- Drives the first stage of a robot's base rotation, from a servo motor.
- Mates with a spur wheel of 72 teeth, module 2, 20 degrees, 18 mm wide. The axes are 94 mm apart.
- Motor shaft: 22 mm diameter, 55 mm long, with a 6 mm key. Its end is level with the wheel's far face.
- Motor and pinion go in together through a 56 mm bore.
- Peak torque 11.5 N m in both directions, at up to 3,100 rpm, in grease.
- It must not creep along the shaft.
- 300 a year.

The centre distance settles the teeth: 2 × (72 + z) / 2 = 94 gives z = 22. The tip diameter is 48 mm, which passes the 56 mm bore.

The tooth force is 11.5 / 0.022 = 520 N. Over 18 mm of contact that bends a tooth with roughly 45 MPa, so wear decides. At 7 m/s and with constant reversals the teeth are hobbed in 16MnCr5 and case hardened, and the bore is ground to run true. They are 20 mm wide, 2 mm more than the wheel, on the motor's side, so the pinion may sit slightly too far from the motor and lose no contact. They are thinned by 0.1 mm for backlash.

The keyway lies under a tooth and leaves 5 mm of metal below the tooth roots. A hub of 36 mm diameter and 18 mm length, on the motor's side, holds an M6 set screw opposite the key. It stops the creep and stays clear of the teeth.

CAD program (FreeCAD, mm):

```python
"""J1 pinion."""

import math
import FreeCAD as App
import Part
from FreeCAD import Vector

LEAD_IN = 0.5

M130_SHAFT = 22
M130_KEY = 6
J1_MODULE = 2
J1_TEETH = (72, 22)
J1_PINION = ((J1_MODULE * (J1_TEETH[1] + 2), 0, 20), (36, 20, 38))


def polar(r, angle):
    return Vector(r * math.cos(math.radians(angle)), r * math.sin(math.radians(angle)), 0)


def spur(module, teeth, backlash):
    """Involute teeth of 20 degrees, the first one on +x."""
    pitch = module * teeth / 2
    base, root, tip = pitch * math.cos(math.radians(20)), pitch - 1.25 * module, pitch + module

    def roll(r):
        a = math.acos(min(base / r, 1))
        return math.degrees(math.tan(a) - a)

    def half(r):
        return 90 / teeth - math.degrees(backlash / 2 / pitch) + roll(pitch) - roll(r)

    low, edges = max(base, root + 0.3 * module), []
    flank = [(root, half(low) + math.degrees(0.25 * module / root))]
    flank += [(r, half(r)) for r in (low, (low + tip) / 2, tip)]
    for k in range(teeth):
        a, b = ([polar(r, 360 * k / teeth + s * angle) for r, angle in flank] for s in (-1, 1))
        following = polar(root, 360 * ((k + 1) % teeth) / teeth - flank[0][1])
        edges += [
            Part.LineSegment(a[0], a[1]).toShape(),
            Part.Arc(a[1], a[2], a[3]).toShape(),
            Part.LineSegment(a[3], b[3]).toShape(),
            Part.Arc(b[3], b[2], b[1]).toShape(),
            Part.LineSegment(b[1], b[0]).toShape(),
            Part.LineSegment(b[0], following).toShape(),
        ]
    return Part.Face(Part.Wire(edges))


J1_BACKLASH = 0.1

# Teeth and hub
gear = spur(J1_MODULE, J1_TEETH[1], J1_BACKLASH).extrude(Vector(0, 0, J1_PINION[0][2]))
hub_d, hub_from, top = J1_PINION[1]
hub = Part.makeCylinder(hub_d / 2, top - hub_from, Vector(0, 0, hub_from))
rim = [e for e in hub.Edges if e.BoundBox.ZMin > top - 0.01]
hub = hub.makeChamfer(LEAD_IN, rim)
pinion = gear.fuse(hub).removeSplitter()

# Bore with a lead-in at both ends
r = M130_SHAFT / 2
pinion = pinion.cut(Part.makeCylinder(r, top))
pinion = pinion.cut(Part.makeCone(r + LEAD_IN, r, LEAD_IN))
pinion = pinion.cut(Part.makeCone(r, r + LEAD_IN, LEAD_IN, Vector(0, 0, top - LEAD_IN)))

# Keyway
pinion = pinion.cut(Part.makeBox(r + M130_KEY / 2, M130_KEY, top, Vector(0, -M130_KEY / 2, 0)))

# M6 set screw, its thread at the major diameter
J1_PINION_SET = Part.makeCylinder(6 / 2, hub_d / 2 - r + 1.5, Vector(-hub_d / 2 - 0.5, 0, 29), Vector(1, 0, 0))
pinion = pinion.cut(J1_PINION_SET)

result = pinion.removeSplitter()
Part.show(result)
```
